- Lines a window in a steel cable tray, so that 5 to 7 mm cords passing to the rear don't bear on its cut edges. It also takes the screws of a brush strip.
- Datum: the window's centreline, the back plate's front face, and the panel's lower edge for heights.
- Back plate: 2 mm thick; window 174 mm wide, up to 55.5 mm. A flange folds forward from 71 mm up.
- Floor: top at 4 mm. In the window it ends 4 mm in front of the plate; beside the window it runs into the plate with a 3 mm inside radius.
- Brush: 1.5 mm holder behind the plate, with 2.9 x 9.5 mm screws from behind at ±70 mm, height 63.5 mm. Bristles hang from 50 to 5 mm, starting 4.6 mm behind the plate's front.
- Goes in from the front. Clear opening wanted: at least 150 mm wide.
- Cords are tugged by hand. Indoors, near live equipment; 8,000 a year.

Cords can bear on the sides and bottom of the window, so the frame is a closed ring with a 170 mm opening, moulded in flame-retardant PC-ABS.

Collars 1.5 mm thick enter the window along the jambs. They are 1.8 mm deep, so they stay within the 2 mm plate. At the top the ring hangs 2.5 mm below the steel.

The sill rises 2 mm above the floor with a 25 mm crown, laps the floor by 3 mm, and stops 4 mm behind the plate's front, short of the bristles. A hook 1.5 mm deep drops behind the floor's edge with 0.3 mm of play. It stops the foot from coming forward, so two screws at the top are enough.

Those screws also clamp the brush. They reach 6 mm past the plate, into 7 mm pilots in bosses 8.5 mm high. The feet are cut away behind to clear the floor's bend. The tool parts on the back face and needs no slides.

The model, in CadQuery:

```python
"""Brush frame. Brush frame, lying on its back: z = 0 is the back plate's face, y its height."""

import math

import cadquery as cq

SHEET = 2
BEND_R = 3
PLAY = 0.5  # a side, between a coated punched edge and a moulding
BEND_OUT = BEND_R + SHEET
PUNCH_R = 1
TRAY_Z = 2
FLOOR_Z, FOLD_Z = TRAY_Z + SHEET, TRAY_Z + BEND_OUT
DRAFT = 1
PILOT_D = 2.4
BOSS_D = 6
FRAME_SCREWS = [(x, 63.5) for x in (-70, 70)]
FRAME_W, FRAME_T, FRAME_TOP = 190, 2.5, 68
OPENING_W, OPENING_TOP = 170, 53
COLLAR_T, COLLAR_H = 1.5, 1.8  # along the jambs
SILL_H, SILL_R, SILL_FRONT, SILL_REAR = 2, 25, 7, 4  # the sill is crowned to a copper cord's bend radius
SILL_NOSES = (2.5, 0.5)  # radii at the rear and the front
HOOK_H, HOOK_PLAY = 1.5, 0.3  # it hooks behind the floor's edge
FRAME_PILOT_L, FRAME_BOSS_H = 7, 8.5
WINDOW_Y = -BEND_R - PUNCH_R


def frame_hollows():
    """The pilots in the frame's bosses, and room for the tray's fold behind the feet of its legs."""
    hollows = (
        cq.Workplane("XY")
        .pushPoints(FRAME_SCREWS)
        .circle(PILOT_D / 2)
        .extrude(FRAME_PILOT_L, taper=DRAFT / 2)
    )
    for side in (-1, 1):
        fold = (
            cq.Workplane("YZ", origin=(side * (OPENING_W / 2 + COLLAR_T), 0, 0))
            .polyline([(FOLD_Z, 0), (FLOOR_Z, FRAME_T - PLAY), (TRAY_Z, 0)])
            .close()
            .extrude(side * (FRAME_W / 2 - OPENING_W / 2))
        )
        hollows = hollows.union(fold)
    return hollows


def sill():
    """The frame's crowned lower bar, which laps the floor and hooks behind its edge."""
    top = FLOOR_Z + SILL_H
    hook_z = -WINDOW_Y - HOOK_PLAY
    slope = math.tan(math.radians(DRAFT))

    def crown(z):
        return top - SILL_R + math.sqrt(SILL_R**2 - z**2)

    section = (
        cq.Workplane("YZ", origin=(-FRAME_W / 2, 0, 0))
        .moveTo(0, -SILL_REAR)
        .lineTo(crown(SILL_REAR), -SILL_REAR)
        .threePointArc((top, 0), (crown(SILL_FRONT), SILL_FRONT))
        .lineTo(FLOOR_Z + (SILL_FRONT - hook_z) * slope, SILL_FRONT)
        .lineTo(FLOOR_Z, hook_z)
        .lineTo(0, hook_z + FLOOR_Z * slope)
        .close()
        .extrude(FRAME_W)
    )
    for end, radius in zip(("<Z", ">Z"), SILL_NOSES):
        section = section.edges("|X").edges(end).edges(">Y").fillet(radius)

    bar = (
        cq.Workplane("XY")
        .moveTo(0, FLOOR_Z - HOOK_H + SILL_R / 2)
        .rect(OPENING_W + 2 * COLLAR_T, SILL_R)
        .extrude(SILL_R, both=True, taper=DRAFT)
    )
    return bar.intersect(section)


foot = FLOOR_Z + PLAY
frame = (
    cq.Workplane("XY")
    .polyline(
        [
            (-FRAME_W / 2, foot),
            (-OPENING_W / 2, foot),
            (-OPENING_W / 2, OPENING_TOP),
            (OPENING_W / 2, OPENING_TOP),
            (OPENING_W / 2, foot),
            (FRAME_W / 2, foot),
            (FRAME_W / 2, FRAME_TOP),
            (-FRAME_W / 2, FRAME_TOP),
        ]
    )
    .close()
    .extrude(FRAME_T, taper=DRAFT)
)
bosses = (
    cq.Workplane("XY")
    .pushPoints(FRAME_SCREWS)
    .circle(BOSS_D / 2)
    .extrude(FRAME_BOSS_H, taper=DRAFT)
)
# Collars, which enter the window
collars = (
    cq.Workplane("XY")
    .pushPoints([(side * (OPENING_W + COLLAR_T) / 2, (foot + OPENING_TOP) / 2) for side in (-1, 1)])
    .rect(COLLAR_T, OPENING_TOP - foot)
    .extrude(-COLLAR_H, taper=DRAFT)
)

result = frame.union(bosses).union(collars).union(sill()).cut(frame_hollows())
```
